Beside a robot's turret, a two-part clamp must hold a 75 mm hose conduit that runs fore and aft. Take the base axis at floor level as datum: distances are out to the side, forward, and up. The turret's side cover is a flat face 271.7 mm out, ending at 603 mm up, with two M8 threads 228 and 262 mm forward and 662 mm up. The button head of a cover screw, 10.5 mm across and 3.3 mm high, stands on that face 284 mm forward and 621 mm up. A front bracket offers an 8.5 to 9 mm screw hole 246 mm out and 536 mm up, on a rear face 336 mm forward. The clamp hangs under a level face 582 mm up. Its two M6 screws stand 291 and 385 mm out, 368 mm forward. The conduit's centre, 46.5 mm below that face, may see 200 N in any direction. 400 a year, in paint mist.

Three faces in three directions have to be joined, and one bent sheet gives all of them. I use S235 steel of 8 mm, laser cut and powder coated. The level plate carries the clamp, a 66 mm wide leg rises along the cover, and a 40 mm tab turns down to the front bracket. The leg's front edge passes the cover screw's head by 0.75 mm, so the leg can't grow forward.

The conduit hangs about 123 mm ahead of the leg's middle. A load of 200 N would twist the leg with 25 N m, and the tab takes that up. Bending is mild. Where a load presses the leg on the cover, the conduit's centre is 92 mm from where the leg leaves the cover, which makes 18 N m, or 26 MPa in 66 x 8 mm. Where a load pulls the leg off the cover, it bends at its two screws, 141 mm from the conduit's centre. That makes 28 N m, or 55 MPa in the 48 x 8 mm that the two 9 mm holes leave, against a yield point of 235 MPa.

The clamp's M6 threads and the tab's M8 thread are cut straight through the sheet, so no nuts are needed. The plate's outer corner is cut away on a slant where nothing is fixed.

The model, in CadQuery:

```python
"""Hose shelf. The origin is the base axis at floor level; x points out to the side, -y forward and z up."""

import cadquery as cq

TURRET_SIDE = 262
GASKET_FITTED = 1.7
TURRET_COVER = 8
BRACKET = 8
BRACKET_BEND = 10
CLAMP_SPAN = 47
HANGER_FACE = -336
SHELF_TOP = 590
M6, M8, M8_CLEARANCE = 6, 8, 9

STRUT_END = (246, 536)
CLAMP = (338, -368)
SHELF_SCREWS = [(-262, 662), (-228, 662)]
SHELF_LEG_X = TURRET_SIDE + GASKET_FITTED + TURRET_COVER + BRACKET / 2
SHELF_MIDDLE, SHELF_TAB_Y = SHELF_TOP - BRACKET / 2, HANGER_FACE + BRACKET / 2
SHELF_LEG, SHELF_TAB = (-278, -212, 680), (226, 266, 520)  # from, to, free end
SHELF_ROOT = BRACKET_BEND + BRACKET / 2
SHELF_PLAN = [(278, -394, 6), (402, -394, 6), (402, -335, 20), (320, SHELF_LEG[1], 10), (SHELF_LEG_X + SHELF_ROOT + 8, SHELF_LEG[1], 0), (SHELF_LEG_X + SHELF_ROOT + 8, -288, 0),
              (SHELF_TAB[0], -288, 6), (SHELF_TAB[0], SHELF_TAB_Y + SHELF_ROOT + 6, 0), (278, SHELF_TAB_Y + SHELF_ROOT + 6, 0)]

BEND_OUTSIDE = BRACKET_BEND + BRACKET
UNDERSIDE = SHELF_TOP - BRACKET

# Flat shelf, with its corners rounded
plate = (
    cq.Workplane("XY", origin=(0, 0, UNDERSIDE))
    .polyline([(x, y) for x, y, _ in SHELF_PLAN])
    .close()
    .extrude(BRACKET)
)
for x, y, radius in SHELF_PLAN:
    if radius:
        plate = plate.edges(cq.selectors.NearestToPointSelector((x, y, SHELF_MIDDLE))).fillet(radius)

# Leg, bent up against the turret cover
leg = (
    cq.Workplane("XZ", origin=(0, SHELF_LEG[1], 0))
    .moveTo(SHELF_LEG_X + SHELF_ROOT + 9, UNDERSIDE)
    .lineTo(SHELF_LEG_X + SHELF_ROOT, UNDERSIDE)
    .tangentArcPoint((-BEND_OUTSIDE, BEND_OUTSIDE))
    .lineTo(SHELF_LEG_X - BRACKET / 2, SHELF_LEG[2])
    .lineTo(SHELF_LEG_X + BRACKET / 2, SHELF_LEG[2])
    .lineTo(SHELF_LEG_X + BRACKET / 2, SHELF_TOP + BRACKET_BEND)
    .tangentArcPoint((BRACKET_BEND, -BRACKET_BEND))
    .lineTo(SHELF_LEG_X + SHELF_ROOT + 9, SHELF_TOP)
    .close()
    .extrude(SHELF_LEG[1] - SHELF_LEG[0])
)

# Tab, bent down to the strut
tab = (
    cq.Workplane("YZ", origin=(SHELF_TAB[0], 0, 0))
    .moveTo(SHELF_TAB_Y + SHELF_ROOT + 7, SHELF_TOP)
    .lineTo(SHELF_TAB_Y + SHELF_ROOT, SHELF_TOP)
    .tangentArcPoint((-BEND_OUTSIDE, -BEND_OUTSIDE))
    .lineTo(SHELF_TAB_Y - BRACKET / 2, SHELF_TAB[2])
    .lineTo(SHELF_TAB_Y + BRACKET / 2, SHELF_TAB[2])
    .lineTo(SHELF_TAB_Y + BRACKET / 2, UNDERSIDE - BRACKET_BEND)
    .tangentArcPoint((BRACKET_BEND, BRACKET_BEND))
    .lineTo(SHELF_TAB_Y + SHELF_ROOT + 7, UNDERSIDE)
    .close()
    .extrude(SHELF_TAB[1] - SHELF_TAB[0])
)

# Holes for the cover screws, the strut screw and the hose clamp
shelf_holes = (
    cq.Workplane("YZ", origin=(SHELF_LEG_X, 0, 0))
    .pushPoints(SHELF_SCREWS)
    .circle(M8_CLEARANCE / 2)
    .extrude(BRACKET, both=True)
)
strut_hole = (
    cq.Workplane("XZ", origin=(0, SHELF_TAB_Y, 0))
    .center(*STRUT_END)
    .circle(M8 / 2)
    .extrude(BRACKET, both=True)
)
clamp_holes = (
    cq.Workplane("XY", origin=(*CLAMP, SHELF_MIDDLE))
    .pushPoints([(-CLAMP_SPAN, 0), (CLAMP_SPAN, 0)])
    .circle(M6 / 2)
    .extrude(BRACKET, both=True)
)

result = plate.union(leg).union(tab).cut(shelf_holes).cut(strut_hole).cut(clamp_holes)
```
